A brass post is bolted to a steel plate but must not touch it electrically. Design one insulating piece to be used twice, once from each side of the plate.

The plate is 2.5 mm thick with a 6.5 mm hole, whose axis is the datum. The hole's edges are rounded to 0.5 mm on both faces. An M4 screw runs through the middle. On the outside its head bears on a 12 mm washer; on the inside a solder tag with a 7 mm eye and the post's 8 mm foot press on the insulator. Allow 1 kN of clamping.

The voltage is low, 6 V with spikes of a few tens of volts at most. The joint vibrates at about 100 Hz and must stay tight. Bagged in use, wiped afterwards. At two per machine that makes 800 a year.

The joint has to stay tight under vibration, which rules out a soft plastic that creeps. Phenolic laminate holds its thickness; the pieces are turned and parted from rod, as a mould wouldn't pay.

Each piece is a flange with a spigot. The flange is 12.5 mm across and 1.2 mm thick, so it stands 0.25 mm beyond the 12 mm washer all round. The tag's 7 mm eye lies wholly over the plate's hole, whose rounded mouth is 7.5 mm across, so the flange works in shear: 1 kN over 26 mm² is 38 MPa, which needs a tightening test.

The spigot is 6.2 mm across and keeps the screw centred in the plate's hole. It is 1.1 mm long: two of them take 2.2 mm of the 2.5 mm plate, so the flanges always seat first. In the 0.3 mm between them the screw is still 1.25 mm from the steel. The bore is 4.2 mm, leaving a 1 mm spigot wall.

CAD program (CadQuery, mm):

```python
"""Insulator."""

import cadquery as cq

BUSH_D, BUSH_T = 12.5, 1.2  # the insulators
SPIGOT_D, SPIGOT_L, BUSH_BORE = 6.2, 1.1, 4.2

bush = (
    cq.Workplane("XY")
    .circle(BUSH_D / 2)
    .extrude(BUSH_T)
    .union(cq.Workplane("XY").circle(SPIGOT_D / 2).extrude(-SPIGOT_L))
    .cut(
        cq.Workplane("XY", origin=(0, 0, -SPIGOT_L))
        .circle(BUSH_BORE / 2)
        .extrude(SPIGOT_L + BUSH_T)
    )
)

result = bush
```
